Heavy plate rolls on a 38.1 mm steel ball, which runs on 90 loose 4.76 mm balls. This part is the race under them. Heights are from the seat it stands on.

- Load ball centre: 26.15 mm up. Load 1,112 N downward; allow 90 N on the worst small ball.
- The small balls must circulate: out from under the load and back round the side.
- Seat: a flat ring, 68.5 to 74 mm diameter, in a 76 mm bore with a 1 mm bend at the bottom. A cover flange is clamped on top of this part's edge.
- The cover's bore, 62.9 mm at its foot and 62.6 mm at 17.6 mm up, is centred by this part.
- A ball retainer rests on this part's top at 21.7 mm, touching at 54 mm diameter.
- A stud head below reaches to −7 mm.
- Grit that gets in must fall out, but no ball may.
- 100,000 a year, at low cost.

A ground race would cost too much, so I press this from 2 mm DC01: draw the skirt, reverse draw the bowl, size it on a spherical punch. It is case hardened to about 60 HRC, barrel polished, zinc plated and baked. The highest shear under a 90 N ball is only 0.06 mm deep, well inside a 0.4 mm case.

The race radius is 19.05 + 4.76 = 23.81 mm, up to 45 degrees from the bottom. Above that the bowl opens on a 28 mm radius, so the gap grows to 5.2 mm and the balls run back unloaded.

The bowl turns over a rounded crown into a 62.2 mm skirt, which centres the cover with 0.2 to 0.35 mm a side. Bending at the crown is about 66 MPa at full load. The foot flange is 75.4 mm across, and its lower edge is chamfered 0.7 mm to clear the bend in the bore.

A 2 mm hole at the bottom lets grit out. A ball dips only about 0.2 mm over it.

The model, in build123d:

```python
"""Race cup."""

from math import radians, sin
from build123d import *

HEIGHT = 58.7
BALL_D = 38.1
BALL_Z = HEIGHT - BALL_D / 2
SMALL_D = 4.76  # 3/16 in support balls
CUP_T = 2
LEDGE_Z = 13.5  # the seat; this, HEIGHT and BALL_Z count from the unit's mounting face, 13.5 below the seat
RIM_D = 80
RIM_R = 3
FLANGE_PLAY = 0.3  # a side
FLANGE_D = RIM_D - 2 * (CUP_T + FLANGE_PLAY)
FLANGE_CHAMFER = RIM_R - CUP_T - FLANGE_PLAY
RACE_T = 2
RACE_R = BALL_D / 2 + SMALL_D
RACE_CENTRE = BALL_Z - LEDGE_Z  # above the race cup's foot
RACE_ANGLE = 45  # spherical to here: the zone that carries the load
RELIEF_R, RELIEF_ANGLE = 28, 69  # above it the bowl opens, so that the balls run free and return round the side
SKIRT_D = 62.2  # centres the cover
FOOT_R = 2.5  # foot bend of the race cup and of the cover
DIRT_HOLE_D = 2  # lets grit and water out; the support balls roll over its tumbled edge
RELIEF_CENTRE = Vector(0, BALL_Z) + Vector(0, RELIEF_R - RACE_R).rotate(Axis.Z, RACE_ANGLE)
CROWN_R = (SKIRT_D / 2 - RELIEF_CENTRE.X - RELIEF_R * sin(radians(RELIEF_ANGLE))) / (1 + sin(radians(RELIEF_ANGLE)))


def pressing(line, thickness):
    """A round pressing. The line is its underside, as radius and height, from the axis outward."""
    with BuildPart() as shell:
        with BuildSketch(Plane.XZ):
            with BuildLine():
                add(line)
                offset(amount=thickness, side=Side.LEFT)
            make_face()
        revolve(axis=Axis.Z)
    return shell.part


def flange_edges(shell):
    """The lower and the upper edge round a pressing's flange."""
    return shell.edges().filter_by(GeomType.CIRCLE).group_by(SortBy.RADIUS)[-1].sort_by(Axis.Z)


def race_cup_line():
    """Bowl, relief, crown, skirt and foot."""
    skirt = SKIRT_D / 2 - RACE_T
    with BuildLine() as line:
        bowl = CenterArc((0, RACE_CENTRE), RACE_R + RACE_T, -90, RACE_ANGLE)
        relief = JernArc(bowl @ 1, bowl % 1, RELIEF_R + RACE_T, RELIEF_ANGLE - RACE_ANGLE)
        crown = JernArc(relief @ 1, relief % 1, CROWN_R - RACE_T, -RELIEF_ANGLE - 90)
        FilletPolyline(crown @ 1, (skirt, 0), (FLANGE_D / 2, 0), radius=FOOT_R + RACE_T)
    return line.wire()


with BuildPart() as race:
    add(pressing(race_cup_line(), RACE_T))
    chamfer(flange_edges(race)[0], FLANGE_CHAMFER)
    Hole(DIRT_HOLE_D / 2)

result = race.part
```
